A 4 mm bundle of wires crosses a robot's wrist joint. It comes out along the pitch axis, 3 mm above it, through a fixed 16 mm bore that it shares with the drive, and must wind up and unwind as the wrist turns ±120°. Distances are from the pitch axis and from the forearm's middle plane.

- Drive: a steel strip, 5 × 1.5 mm, that turns with the wrist. It lies 2.5 to 4 mm below the axis, is centred 3 mm ahead of it, and ends 49.5 mm out.
- Fixed parts end 42 mm out; the inside of a cover lies 52 mm out.
- The bundle may not bend tighter than 8 mm radius at its centre.
- It must be held where it arrives and where it leaves, and must not chafe.
- The spool must come off for service.
- 1,000 a year.

The wires need a smooth path from the axis to a rim. A flat disc with a curved channel gives it. I laser-cut it from 6 mm acetal, mill the slot, drill and tap it, and tumble it until the edges are round and can't chafe the insulation.

It lies 43.5 to 49.5 mm out, with 1.5 mm to the fixed parts and 2.5 mm to the cover. The rim's radius is 19 mm, so the bundle's centre runs at 21 mm and 120° takes up 21 × 2.09 = 44 mm of it. Inside, the bundle turns round a nose of 8 mm radius, which puts its centre at 10 mm, above the limit of 8.

Two 4.5 mm holes take cable ties, one at the rim and one at the nose. The steel strip enters a 1.6 mm slot, and an M3 set screw from the rim clamps it. Cut the ties, loosen that screw and the spool pulls off.

CAD program (build123d, mm):

```python
"""Cable spool. The bundle comes out of its middle, passes round its nose, and winds on its rim as the wrist turns.

The origin lies on the pitch axis, 43.5 mm from the forearm's middle plane; x points to the rear, y up and z outward.
"""

import math
from collections import namedtuple
from build123d import *

SHEET = 1.5
LEAD_IN = 0.5
KEY = 2
KEY_IN_HUB = 1
PITCH = {2.5: 0.45, 3: 0.5, 4: 0.7, 5: 0.8, 6: 1, 8: 1}
CLEARANCE = {2.5: 2.9, 3: 3.4, 4: 4.5, 5: 5.5, 6: 6.6}
GLAND = (1.5, 0.8)  # a face groove that squeezes a 1 mm O-ring by a fifth
FINGER_X = -3
FINGER_Z = 2.5
FINGER_WIDE = 5
SPOOL_R = 19
SPOOL_NOSE_R = 8
SPOOL_THICK = 6
SPOOL_WAY = 6


def across(x=0, z=0, side=1):
    """The plane y = 0, with its origin at (x, z) and its normal along y."""
    return Plane((x, 0, z), x_dir=(1, 0, 0), z_dir=(0, side, 0))


def upright(x=0, y=0, side=1):
    """The plane whose normal is the line along z through (x, y)."""
    return Plane((x, y, 0), x_dir=(1, 0, 0), z_dir=(0, 0, side))


def contour(circles, inset=0.0):
    """The closed outline round a chain of circles, moved inward by inset."""
    rings = [(Vector(x, y), r - inset) for x, y, r in circles]
    pairs = list(zip(rings, rings[1:] + rings[:1]))
    normals = [math.atan2((b - a).Y, (b - a).X) - math.acos((ra - rb) / (b - a).length) for (a, ra), (b, rb) in pairs]

    def on(ring, angle):
        return ring[0] + Vector(math.cos(angle), math.sin(angle)) * ring[1]

    edges = []
    for k, (ring, following) in enumerate(pairs):
        start, end = normals[k - 1], normals[k]
        turn = (end - start) % math.tau if ring[1] > 0 else -((start - end) % math.tau)
        edges.append(Edge.make_three_point_arc(on(ring, start), on(ring, start + turn / 2), on(ring, end)))
        edges.append(Edge.make_line(on(ring, end), on(following, end)))
    return Wire(edges)


def oblong(u, v, radius):
    """The chain of circles of a rounded rectangle."""
    return [(u[0] + radius, v[0] + radius, radius), (u[1] - radius, v[0] + radius, radius), (u[1] - radius, v[1] - radius, radius), (u[0] + radius, v[1] - radius, radius)]


def prism(circles, start, end, plane=Plane.XY, inset=0.0):
    return Solid.extrude(plane.offset(start) * Face(contour(circles, inset)), plane.z_dir * (end - start))


def block(x=(-400, 400), y=(-400, 400), z=(-400, 400)):
    (x0, x1), (y0, y1), (z0, z1) = sorted(x), sorted(y), sorted(z)
    return Solid.make_box(x1 - x0, y1 - y0, z1 - z0, Plane((x0, y0, z0)))


def spun(profile, plane=Plane.XY):
    """A profile of (radius, height) corners revolved about the plane's normal."""
    return plane * Solid.revolve(Face(Wire.make_polygon([(r, 0, z) for r, z in profile])), 360, Axis.Z)


Facing = namedtuple("Facing", "name plane u v")
Pocket = namedtuple("Pocket", "name plane u v depth radius")
Slot = namedtuple("Slot", "name plane path wide depth")
Keyway = namedtuple("Keyway", "name plane bore")
Gland = namedtuple("Gland", "name plane bore")
Holes = namedtuple("Holes", "name plane points d depth kind through", defaults=("drill", False))
TAP_RUN_OUT, DRILL_POINT = 3, 0.18  # pitches drilled past a blind thread; height of the point in diameters


def hole_profile(holes):
    r, depth = holes.d / 2, holes.depth
    if holes.through or holes.kind == "spot face":
        return [(0, 0), (r, 0), (r, -depth), (0, -depth)]
    core = round(holes.d - (PITCH[holes.d] if holes.kind == "tap" else 0.2), 2)
    floor = depth + (TAP_RUN_OUT * PITCH[holes.d] if holes.kind == "tap" else 1)
    return [(0, 0), (r, 0), (r, -depth), (core / 2, -depth), (core / 2, -floor), (0, -floor - DRILL_POINT * core)]


def slot_outline(slot):
    """The round-ended outline of a straight or curved slot, on its plane."""
    path, r = slot.path, slot.wide / 2
    left, right = ([path @ t + Vector(0, 0, side * r).cross(path % t) for t in (0, 0.5, 1)] for side in (1, -1))
    flanks = [Edge.make_three_point_arc(*flank) if path.geom_type == GeomType.CIRCLE else Edge.make_line(flank[0], flank[2]) for flank in (left, right[::-1])]
    ends = [Edge.make_three_point_arc(left[2], path @ 1 + (path % 1) * r, right[2]), Edge.make_three_point_arc(right[0], path @ 0 - (path % 0) * r, left[0])]
    return slot.plane * Wire([flanks[0], ends[0], flanks[1], ends[1]])


def removed_by(feature):
    """The solids that a feature takes away."""
    plane = feature.plane
    if isinstance(feature, Facing):
        return [plane * block(feature.u, feature.v, (0, 30))]
    if isinstance(feature, Pocket):
        return [prism(oblong(feature.u, feature.v, feature.radius), -feature.depth, 0, plane)]
    if isinstance(feature, Slot):
        return [Solid.extrude(Face(slot_outline(feature)), plane.z_dir * -feature.depth)]
    if isinstance(feature, Keyway):
        return [plane * block((0, feature.bore / 2 + KEY_IN_HUB), (-KEY / 2, KEY / 2))]
    if isinstance(feature, Gland):
        return [spun(sleeve(feature.bore / 2, feature.bore / 2 + GLAND[0], -GLAND[1], 0), plane)]
    if isinstance(feature, Holes):
        profile = hole_profile(feature)
    else:
        r = feature.d / 2
        mouth = [(r + LEAD_IN, 0), (r, -LEAD_IN)] if feature.fit else [(r, 0)]
        profile = [(0, 0), *mouth, (r, -feature.depth), (0, -feature.depth)]
    return [plane * Pos(u, v) * spun(profile) for u, v in feature.points]


def machine(features):
    """Cuts faces, bores, pockets and holes from the part that is being built."""
    for feature in features:
        add(removed_by(feature), mode=Mode.SUBTRACT, clean=False)


def sleeve(inner, outer, bottom, top):
    return [(inner, bottom), (outer, bottom), (outer, top), (inner, top)]


SPOOL_NOSE = Pos(0, SPOOL_NOSE_R - SPOOL_R)
SPOOL_TIES = {"rim tie": Rot(Z=-135) * Pos(X=SPOOL_R), "nose tie": SPOOL_NOSE * Rot(Z=20) * Pos(X=SPOOL_NOSE_R)}


def cable_spool_features():
    rim, thread = across(FINGER_X, SPOOL_THICK / 2, -1), FINGER_Z + SHEET + 7
    wide = SHEET + 0.1
    seat = Edge.make_line(*((FINGER_X + side * FINGER_WIDE / 2, -FINGER_Z - wide / 2) for side in (-1, 1)))
    return [Slot("finger's seat", upright().offset(SPOOL_THICK), seat, wide, SPOOL_THICK + 0.3),
            Holes("way for the set screw", rim.offset(SPOOL_R), [(0, 0)], CLEARANCE[3], SPOOL_R - thread, "spot face"),
            Holes("set screw", rim.offset(thread), [(0, 0)], 3, thread - FINGER_Z - 0.5, "tap")]


def cable_spool_blank():
    flank = SPOOL_NOSE_R + SPOOL_WAY / 2
    with BuildPart() as spool:
        with BuildSketch() as plan:
            Circle(SPOOL_R)
            with Locations(SPOOL_NOSE * Rot(Z=-45) * Pos(SPOOL_NOSE_R, flank)):
                SlotCenterToCenter(2 * SPOOL_R, SPOOL_WAY, mode=Mode.SUBTRACT)
                Rectangle(2 * SPOOL_NOSE_R, flank + SPOOL_NOSE_R * math.sqrt(0.5), align=(Align.CENTER, Align.MAX), mode=Mode.SUBTRACT)
            with Locations(SPOOL_NOSE):
                Circle(SPOOL_NOSE_R)
            fillet(plan.vertices().sort_by_distance((SPOOL_R, -SPOOL_NOSE_R))[0], 2)
            with Locations([tie * Pos(X=-4.5) for tie in SPOOL_TIES.values()]):
                Circle(2.25, mode=Mode.SUBTRACT)
        extrude(amount=SPOOL_THICK)
    return spool.part


with BuildPart() as spool:
    add(cable_spool_blank())
    machine(cable_spool_features())

result = spool.part
```
